This part joins the front of a circular saw's power head to its shoe and sets the bevel. Origin: the bevel axis in the rear face of the shoe's post; x to the rear, y toward the motor, z up, in mm.

- Turns 0 to 53 degrees on an 8 mm shoulder, 3.3 long, at the origin; the motor side rises.
- Clamped to the post by a fixed M6 bolt with a 6 mm square neck and 16 mm head, at radius 72, 54 degrees above y. The bolt also ends the travel.
- A 3 mm sprung ball at radius 58.5 on the same line marks 0, 22.5 and 45 degrees.
- Scale read at a fixed index at 48 degrees, radius 79 to 87.
- A stop screw at y 70 rises to z −7.2.
- In front of the plate, the post is open above its lug round the shoulder, which ends at z 7.5, and up to its column at the bolt, which starts at y 28.7. Behind, round the pivot, the shoe stays below z −9.8.
- Carries a ground 7.96 mm pin along y at x 5, z 32.5. On it swings a nose from y −19 to 6, rounded at 8.8 in front.
- About 100 N down on the pin; the head's weight lies on the motor side.
- Outdoors; 100,000 a year; no welding.

The part has to be a flat clamping plate and a hinge bracket at once. Without welding, both come from one strip of 3.04 mm S355, pierced and bent in a progressive die, then zinc plated. The sheet leaves 0.26 mm of play on the 3.3 mm shoulder.

A band from radius 52.5 to 81.5 holds the arc slot, 6.6 mm wide for the 6 mm neck. Its end meets the neck at 53 degrees. Three 3.1 mm holes take the ball. Marks every 5 degrees are set out from the 48 degree index, which keeps the reading clear of the bolt's head.

The nose needs room in front of the pin, so the tongue steps 8.7 mm forward and clears it by 1.9 mm. Two ears then run back, 25.4 mm apart round the 25 mm nose. Their 8 mm holes are reamed in line, as play there would tilt the blade. The motor-side ear bears more, so its root is 18 mm deep against 10 mm on the other.

The part in CadQuery (millimetres):

```python
"""Bevel quadrant. The brief's origin lies at x -134, y 6, z -11 here; the axes run the same way."""

import cadquery as cq
from math import cos, radians, sin, sqrt


def polar(radius, angle, about=(0, 0)):
    return (about[0] + radius * cos(radians(angle)), about[1] + radius * sin(radians(angle)))


SHEET, BEND_R = 3.04, 2.5  # thickness and inside bend radius
BEVEL_AXIS, BEVEL_MAX, DETENTS = (6, -11), 53, (0, 22.5, 45)
CLAMP_R, DETENT_R, CLAMP_ANGLE, INDEX_ANGLE = 72, 58.5, 54, 48
FRONT_X = -134
QUADRANT_IN = 52.5
QUADRANT_OUT = 81.5
QUADRANT_FOOT = -18.2
JOGGLE_Z, JOGGLE_Y, JOGGLE_ANGLE, WEB_X, EAR_R = -0.5, 26, 60, -142.7, 9
PIVOT_HOLE = 8.2
DEPTH_PIVOT = (-129, 21.5)
NOSE_Y = -13
SEAM = 12
EARS = (NOSE_Y - 0.2, SEAM + 0.2)
TICK_W = 0.6
TICK_DEEP = 0.2

TONGUE = (EARS[0] + BEND_R, EARS[1] - BEND_R)
JOGGLE_R = BEND_R + SHEET / 2
JOGGLE_FLAT = (FRONT_X - WEB_X - 2 * JOGGLE_R * (1 - cos(radians(JOGGLE_ANGLE)))) / sin(radians(JOGGLE_ANGLE))
WEB_Z = JOGGLE_Z + 2 * JOGGLE_R * sin(radians(JOGGLE_ANGLE)) + JOGGLE_FLAT * cos(radians(JOGGLE_ANGLE))
JOGGLE_RELIEF = [(TONGUE[1], WEB_Z + 0.2), (JOGGLE_Y + 1, WEB_Z + 0.2), (JOGGLE_Y + 1, 20), (TONGUE[1], 20)]  # the joggle is wider than the web, as it is twisted by the head
NEAR_EAR = [(-15, -EAR_R), (EAR_R, -EAR_R), (EAR_R, EAR_R), (-7.3, EAR_R), (-7.3, 1.1), (-15, 1.1)]
FAR_EAR = [(-15, -EAR_R), (EAR_R, -EAR_R), (EAR_R, EAR_R), (-15, EAR_R)]  # the far ear bears more, and has a deeper root
BEVEL_TICKS = [(QUADRANT_OUT - 1.7 - length / 2, length, INDEX_ANGLE - a) for a in range(0, BEVEL_MAX, 5) for length in [2 if a % 15 else 3]]  # clear of the bolt's head


def quadrant_plate():
    """The flat part of the quadrant, with the tongue up to its first bend."""
    top = CLAMP_ANGLE + 8
    foot_top = JOGGLE_Z - 3
    foot_out = BEVEL_AXIS[0] + sqrt(QUADRANT_OUT**2 - (QUADRANT_FOOT - BEVEL_AXIS[1]) ** 2)
    foot_in = BEVEL_AXIS[0] + sqrt(QUADRANT_IN**2 - (foot_top - BEVEL_AXIS[1]) ** 2)
    plate = (
        cq.Workplane("YZ", origin=(FRONT_X, 0, 0))
        .moveTo(0, QUADRANT_FOOT)
        .lineTo(foot_out, QUADRANT_FOOT)
        .threePointArc(polar(QUADRANT_OUT, top / 2, BEVEL_AXIS), polar(QUADRANT_OUT, top, BEVEL_AXIS))
        .lineTo(*polar(QUADRANT_IN, top, BEVEL_AXIS))
        .threePointArc(polar(QUADRANT_IN, top / 2, BEVEL_AXIS), (foot_in, foot_top))
        .lineTo(JOGGLE_Y, foot_top)
        .lineTo(JOGGLE_Y, JOGGLE_Z)
        .lineTo(TONGUE[0], JOGGLE_Z)
        .lineTo(TONGUE[0], JOGGLE_Z - 3.5)
        .close()
        .extrude(SHEET)
    )
    plate = plate.edges("|X").filter(lambda e: e.Center().y > JOGGLE_Y + 3).fillet(7)
    for y, z, radius in [(0, QUADRANT_FOOT, 6), (JOGGLE_Y, foot_top, 2), (TONGUE[0], JOGGLE_Z - 3.5, 5)]:
        corner = cq.selectors.NearestToPointSelector((FRONT_X + SHEET / 2, y, z))
        plate = plate.edges("|X").edges(corner).fillet(radius)

    about_axis = cq.Workplane("YZ", origin=(FRONT_X, *BEVEL_AXIS))
    pivot = about_axis.circle(PIVOT_HOLE / 2).extrude(SHEET)
    detents = about_axis.pushPoints([polar(DETENT_R, CLAMP_ANGLE - a) for a in DETENTS]).circle(1.55).extrude(SHEET)

    # for the square neck of the bolt
    low, high = CLAMP_ANGLE - BEVEL_MAX - 2.6, CLAMP_ANGLE + 3.5
    middle = (low + high) / 2
    slot = (
        about_axis.moveTo(*polar(CLAMP_R + 3.3, low))
        .threePointArc(polar(CLAMP_R + 3.3, middle), polar(CLAMP_R + 3.3, high))
        .lineTo(*polar(CLAMP_R - 3.3, high))
        .threePointArc(polar(CLAMP_R - 3.3, middle), polar(CLAMP_R - 3.3, low))
        .close()
        .extrude(SHEET)
        .edges("|X")
        .fillet(0.6)
    )
    return plate.cut(pivot).cut(detents).cut(slot)


def joggle():
    """The two bends between the plate and the web."""
    first = (FRONT_X - BEND_R, JOGGLE_Z)
    second = (WEB_X + SHEET + BEND_R, WEB_Z)
    outer, half = BEND_R + SHEET, JOGGLE_ANGLE / 2
    end = DEPTH_PIVOT[1] - EAR_R
    band = (
        cq.Workplane("XZ", origin=(0, TONGUE[0], 0))
        .moveTo(FRONT_X, JOGGLE_Z)
        .threePointArc(polar(BEND_R, half, first), polar(BEND_R, JOGGLE_ANGLE, first))
        .lineTo(*polar(outer, 180 + JOGGLE_ANGLE, second))
        .threePointArc(polar(outer, 180 + half, second), (WEB_X, WEB_Z))
        .lineTo(WEB_X, end)
        .lineTo(WEB_X + SHEET, end)
        .lineTo(WEB_X + SHEET, WEB_Z)
        .threePointArc(polar(BEND_R, 180 + half, second), polar(BEND_R, 180 + JOGGLE_ANGLE, second))
        .lineTo(*polar(outer, JOGGLE_ANGLE, first))
        .threePointArc(polar(outer, half, first), (FRONT_X + SHEET, JOGGLE_Z))
        .close()
        .extrude(TONGUE[0] - JOGGLE_Y)
    )
    relief = (
        cq.Workplane("YZ", origin=(WEB_X - 1, 0, 0))
        .polyline(JOGGLE_RELIEF)
        .close()
        .extrude(FRONT_X - WEB_X + 1)
        .edges("|X")
        .edges("<Y")
        .edges("<Z")
        .fillet(1.5)
    )
    return band.cut(relief)


def fork():
    """The web with its two ears."""
    x, z = DEPTH_PIVOT
    middle, width = (EARS[0] + EARS[1]) / 2, EARS[1] - EARS[0]
    channel = (
        cq.Workplane("XY", origin=(WEB_X, middle, z - EAR_R))
        .box(30, width + 2 * SHEET, 2 * EAR_R, centered=(False, True, False))
        .edges("|Z and <X")
        .fillet(BEND_R + SHEET)
    )
    inside = (
        cq.Workplane("XY", origin=(WEB_X + SHEET, middle, z - EAR_R))
        .box(30, width, 2 * EAR_R, centered=(False, True, False))
        .edges("|Z and <X")
        .fillet(BEND_R)
    )

    near = (
        cq.Workplane("XZ", origin=(x, TONGUE[0], z))
        .polyline(NEAR_EAR)
        .close()
        .extrude(20)
        .edges("|Y and >X")
        .fillet(8.9)
    )
    for (u, v), radius in [(NEAR_EAR[4], 0.8), (NEAR_EAR[3], 7)]:
        corner = cq.selectors.NearestToPointSelector((x + u, TONGUE[0] - 10, z + v))
        near = near.edges("|Y").edges(corner).fillet(radius)
    far = (
        cq.Workplane("XZ", origin=(x, TONGUE[1], z))
        .polyline(FAR_EAR)
        .close()
        .extrude(-20)
        .edges("|Y and >X")
        .fillet(8.9)
    )
    web = (
        cq.Workplane("YZ", origin=(WEB_X - 1, 0, 0))
        .polyline([(TONGUE[0], 0), (TONGUE[1], 0), (TONGUE[1], z + FAR_EAR[-1][1]), (TONGUE[0], z + NEAR_EAR[-1][1])])
        .close()
        .extrude(FRONT_X - WEB_X + 1)
    )
    pivot = cq.Workplane("XZ", origin=(x, 30, z)).circle(4).extrude(60)
    return channel.cut(inside).intersect(near.union(web).union(far)).cut(pivot)


quadrant = quadrant_plate().union(joggle()).union(fork())
for radius, length, angle in BEVEL_TICKS:
    tick = (
        cq.Workplane("YZ", origin=(FRONT_X + SHEET, *BEVEL_AXIS))
        .transformed(rotate=(0, 0, angle))
        .center(radius, 0)
        .rect(length, TICK_W)
        .extrude(-TICK_DEEP)
    )
    quadrant = quadrant.cut(tick)

result = quadrant
```
